- Carries four cables (12, 9, 9 and 6 mm thick) past the back of a press post and out toward the neighbouring press.
- Datum: x across the press from its centre; y backward from the post's rear face; z from the floor.
- Post: rear face at y = 0, x 720 to 820, top at z = 2,165.
- An open cable duct arrives from the press: it ends at x = 590, spans y 0 to 100, and its floor is at z = 2,105.
- Cables lie about 18 above that floor. Two of them (9 and 6 mm) rise from it at x = 550 and 590, run forward and over to the post at z = 2,240, and go down inside it; the post is a channel of 12 mm steel, open at the top.
- A fifth cable, 9 mm thick, comes up out of the post, runs at z = 2,215 to x = 520 and drops into the duct by x = 400.
- From the front nothing should show below z = 2,250.
- The next press stands close: end no more than 50 beyond the post.
- Load: the cables' weight. Indoors, dusty.
- 12 a year.

The trough continues a duct past a post, and hides the cables that lie in it from the front.

A folded channel does both. It is 2 mm mild steel, laser cut, with two plain bends, welded to the post and painted. At 100 mm wide and with its floor at z = 2,105, it lines up with the duct, so cables cross without a step. It starts at x = 600, 10 mm from the duct's end, and stops at 860, 40 mm past the post.

The two sides differ. The rear one is 55 mm high, enough to keep the cables in, and low enough to lay them over it. The front one rises 175 mm, to z = 2,280, and is the screen. It also lies flat against the post's rear face, which gives it 56 mm of flat height to weld on, so the trough needs no bracket.

A plain screen wouldn't hide the two cables that rise, nor the fifth, which comes up out of the post. Led over the post's top, they cross in front of the screen and show: the two 75 mm above the post's top, the fifth 50 mm above it. So the front side has a 30 mm hole at x = 775, z = 2,135, behind the post. The two cables enter the post there, and the fifth leaves it there and lies in the trough as far as the duct, so that none needs to rise. The other two keep to the rear side, which leaves these three room to turn at a radius of 36 mm, four times the thickness of a 9 mm cable.

Bundled, the three are 18 mm thick. A flanged plastic bush of 24 mm bore, put in after painting, lines the hole over the full 14 mm of trough and post.

The post's designer is asked for the same 30 mm hole through the post's 12 mm rear wall, in line with this one and 30 mm below the post's top. The wiring's designer is asked to lead the three cables through it, and to lay the other two along the trough's rear side.

The part in FreeCAD (millimetres):

```python
"""Cable trough. Bridges the gap between the presses; its tall side, at -y, screens the cables from the front.
The origin is the middle of the floor's underside, which stands at x = 730, y = 50, z = 2105 from the brief's datum."""

from math import radians, sin

import FreeCAD as App
import Part
from FreeCAD import Vector

CHEEK_TOP = 2280
DUCT_W = 100
DUCT_H = 55
DUCT_T = 2
DUCT_Z = 2105
TROUGH_L = 260
ENTRY_D = 30  # three cables pass into the post here, in a bush of 24 bore; the post's wall has the same hole
ENTRY_X = 45
ENTRY_Z = 30
Y = Vector(0, 1, 0)


def at(y, z):
    """A point of the section, which stands at the trough's -x end."""
    return Vector(-TROUGH_L / 2, y, z)


def line(a, b):
    return Part.LineSegment(at(*a), at(*b)).toShape()


def bend(a, b, side, radius):
    """A quarter round from a to b, about the bend's axis on the given side (-1 or 1)."""
    k = radius * sin(radians(45))
    middle = at(side * (floor + k), r + t - k)
    return Part.Arc(at(*a), middle, at(*b)).toShape()


t = DUCT_T
r = DUCT_T
outer = DUCT_W / 2
inner = outer - t
floor = outer - t - r  # half the width of the flat floor
cheek = CHEEK_TOP - DUCT_Z

section = Part.Wire([
    line((-outer, cheek), (-outer, r + t)),
    bend((-outer, r + t), (-floor, 0), -1, r + t),
    line((-floor, 0), (floor, 0)),
    bend((floor, 0), (outer, r + t), 1, r + t),
    line((outer, r + t), (outer, DUCT_H)),
    line((outer, DUCT_H), (inner, DUCT_H)),
    line((inner, DUCT_H), (inner, r + t)),
    bend((inner, r + t), (floor, t), 1, r),
    line((floor, t), (-floor, t)),
    bend((-floor, t), (-inner, r + t), -1, r),
    line((-inner, r + t), (-inner, cheek)),
    line((-inner, cheek), (-outer, cheek)),
])
part = Part.Face(section).extrude(Vector(TROUGH_L, 0, 0))

hole = Part.makeCylinder(ENTRY_D / 2, DUCT_T, Vector(ENTRY_X, -DUCT_W / 2, ENTRY_Z), Y)

result = part.cut(hole)
Part.show(result)
```
